On a grounding clamp, this part holds the cable down in a saddle so that pulling and whipping don't reach the crimp.

Datum: the cable's axis.

- Cable with its sleeve: 21.3 mm across, of which 9.4 mm is soft wall and the rest copper rope.
- Saddle: radius 10.5 about the axis, open on one side, 19.5 mm long along the cable.
- Flat lands either side of the opening, 1.2 mm beyond the axis, with M5 tapped holes 22 mm from it.
- Screws have split washers 9.2 mm across.
- The squeeze must be the same whoever tightens the screws, and must not cut the sleeve.
- 1 kN from the cable, straight out of the saddle. Outdoors.
- 6,000 a year.

To make the squeeze repeatable, the feet bottom on the lands and the bow's shape does the rest. Its inside radius is 9.7, so with the saddle's 10.5 the cable has 20.2 mm for its 21.3. That takes 1.1 mm, about 12%, out of the soft wall.

It is S355 strip, 2.5 mm thick and 18 wide, pierced, coined, bent and cut off in a progressive die, then zinc plated. Between the washers it spans about 35 mm. As a fixed beam, 1 kN gives 4.4 Nm on a modulus of 18.4 mm³, or some 240 MPa, under the yield of 355; the squeeze adds to that, so it needs a pull test.

The flanks drop at 45 degrees and bend into the feet at an inside radius of 4. The flats start 15 mm from the axis, which keeps the washers and the 5.5 mm holes off the bends. The ends are fully rounded. Left square, the bow's two inside edges can cut the sleeve as the cable whips, so they have a radius of 0.8 mm, coined in the die ahead of the bending. It runs on along the flanks and round the feet, whose ends are cut last and may stay square.

CAD program (build123d, mm):

```python
"""Strap."""

from math import cos, radians, tan
from build123d import *

EAR_R = 9
EAR_SPAN = 22
STRAP_T, STRAP_W, STRAP_HOLE = 2.5, 2 * EAR_R, 5.5
STRAP_R, STRAP_BEND, STRAP_ANGLE, STRAP_LIFT = 9.7, 4, 45, 1.2  # the bow squeezes sleeve and jacket by 12%
STRAP_EDGE = 0.8  # coined, so that the bow doesn't cut the sleeve


def slope(angle):
    return tan(radians(angle))


def strap_line():
    """Corners of the strap's underside, from one foot over the cable to the other."""
    peak = STRAP_R / cos(radians(STRAP_ANGLE))
    knee, end = (peak - STRAP_LIFT) / slope(STRAP_ANGLE), EAR_SPAN + STRAP_W / 2
    return [(-end, STRAP_LIFT), (-knee, STRAP_LIFT), (0, peak), (knee, STRAP_LIFT), (end, STRAP_LIFT)]


with BuildPart() as strap:
    with BuildSketch(Plane.YZ):
        with BuildLine():
            FilletPolyline(*strap_line(), radius=(STRAP_BEND + STRAP_T, STRAP_R, STRAP_BEND + STRAP_T))
            offset(amount=STRAP_T, side=Side.LEFT)
        make_face()
    extrude(amount=STRAP_W, both=True)
    with BuildSketch():
        SlotCenterToCenter(2 * EAR_SPAN, STRAP_W, rotation=90)
        with Locations((0, EAR_SPAN), (0, -EAR_SPAN)):
            Circle(STRAP_HOLE / 2, mode=Mode.SUBTRACT)
    extrude(amount=2 * STRAP_R, mode=Mode.INTERSECT)
    # From the bow's inside edges the radius runs on round the whole underside
    fillet([strap.edges().sort_by_distance((x, 0, STRAP_R))[0] for x in (-STRAP_W / 2, STRAP_W / 2)], STRAP_EDGE)

result = strap.part
```
